This is the drive of a suction pool cleaner: a flexible passage that the stream itself snaps shut and suction opens again, several times a second. Flow is 3.8 to 4.5 m³/h, and grit up to 6 mm must pass when it is at rest.

Measure from its inlet end.
- Inlet: a plate 2 mm thick with a 30.4 mm hole, its lower face at 3 mm. The joint must seal, and carries the part's pull.
- Outlet: a rigid tube, 26.6 mm across, starts at 124 mm. A 28 mm bead runs round it at 126.5 to 128 mm, and a collar sits at 140 mm. A ring of 30.6 mm bore will clamp the joint from 130 to 135 mm.
- Housing: a round bore, 45 mm at mid length, full of water that moves in and out at the outlet end, where the room is open to the suction beyond the rigid tube.

It sits in chlorinated water all season. Owners will replace it, so it must come apart by hand. 30,000 a year.

Constant flexing in chlorinated water calls for a soft rubber: silicone, with a 2 mm wall that thins to about 1.5 mm beside the two narrow edges of the waist. It folds hardest there, so look there for the first cracks. It is pressed in a two-part mould round two cores that meet in the waist and strip out at the ends.

Both ends are round, with a 25 mm bore. At 86 mm the tube flattens to a waist with an opening 38.6 mm wide and 7 mm high, so 6 mm grit passes. The outside measures about 92 mm round the waist and 91 mm round the ends, so the wall bends between the two shapes with little stretch.

At 3.8 m³/h water runs at 5.0 m/s in the waist and 2.2 m/s in the inlet. The difference in dynamic pressure is about 10 kPa. The housing is at the pressure beyond the outlet, and the widening after the waist loses up to 0.5 × 1000 × (5.0 − 2.2)² = 3.9 kPa, so about 6 kPa is left to shut it; I estimate that it needs 3, to be tested. Ribs stiffen the slopes on the outlet side.

The inlet has a groove that grips the plate, 0.5 mm oversize on the radius. The outlet has a socket for the bead, and outside it a groove for the clamping ring.

The model, in CadQuery:

```python
"""Diaphragm."""

import cadquery as cq

inlet, diaphragm_length, diaphragm_wall = 21, 140, 2
diaphragm_r, diaphragm_slopes = 14.5, (14, 122)  # its round section, and the heights where that ends
waist_z, waist_t, waist_w = 86, 5.5, 21.3  # height, half thickness, half width
inlet_groove_r, inlet_squeeze = 15.2, 0.5
outlet_r = 15.6
outlet_lip = 0.2
band_z = (130, 135)
inner_r, inner_span = 13.3, (inlet + 124, 365)
inner_collar_r = 14.9


def oval(a, b, z):
    """An ellipse at height z, its first radius along y."""
    return cq.Wire.makeEllipse(a, b, cq.Vector(0, 0, z), cq.Vector(0, 0, 1), cq.Vector(0, 1, 0))


def diaphragm_slope(end, less=0):
    """From a round end to the flat waist, in an S."""
    steps = [(u, u * u * (3 - 2 * u)) for u in (0, 1 / 3, 2 / 3, 1)]
    r = diaphragm_r
    sections = [oval(r + (waist_w - r) * s - less, r + (waist_t - r) * s - less, end + (waist_z - end) * u) for u, s in steps]
    return cq.Workplane(obj=cq.Solid.makeLoft(sections))


def turned(*points):
    """A ring around z, from the corners of its section in x and z."""
    return cq.Workplane("XZ").polyline(points).close().revolve(360, (0, 0, 0), (0, 1, 0))


(start, end), r = diaphragm_slopes, diaphragm_r
bore_r, socket = r - diaphragm_wall, inner_span[0] - inlet

diaphragm = diaphragm_slope(start).union(diaphragm_slope(end))
# Ribs stiffen the outlet's slopes
for y, reach in ((-9, 10.5), (-4.5, 13), (0, 13.6), (4.5, 13), (9, 10.5)):
    rib = (
        cq.Workplane("XZ", origin=(0, y, 0))
        .polyline([(-3, 91), (3, 91), (reach, 103), (reach, end - 1), (-reach, end - 1), (-reach, 103)])
        .close()
        .extrude(0.9, both=True)
    )
    diaphragm = diaphragm.union(rib)
for z in diaphragm_slopes:
    diaphragm = diaphragm.cut(diaphragm_slope(z, diaphragm_wall))

# Inlet: a flange that bears on the plate's lower face and takes the pull, and a groove that seals in the plate's hole
diaphragm = diaphragm.union(turned(
    (bore_r + 2, 0), (17.5, 0), (18.5, 1), (18.5, 3.3),
    (inlet_groove_r + inlet_squeeze, 3.3), (inlet_groove_r + inlet_squeeze, 5),
    (16.8, 5), (16.8, 6.5), (r, 9), (r, start), (bore_r, start), (bore_r, 2.5),
))

# Outlet: socket for the inner tube's bead, groove for the retaining ring
diaphragm = diaphragm.union(turned(
    (bore_r, end), (r, end), (16.8, socket + 1), (16.8, band_z[0]),
    (outlet_r, band_z[0]), (outlet_r, band_z[1]),
    (outlet_r + outlet_lip, band_z[1]), (outlet_r + outlet_lip, band_z[1] + 1),
    (inner_collar_r, diaphragm_length), (inner_r, diaphragm_length),
    (inner_r, socket + 4.5), (inner_r + 0.7, socket + 4), (inner_r + 0.7, socket + 2.5),
    (inner_r, socket), (bore_r, socket),
))

result = diaphragm
```
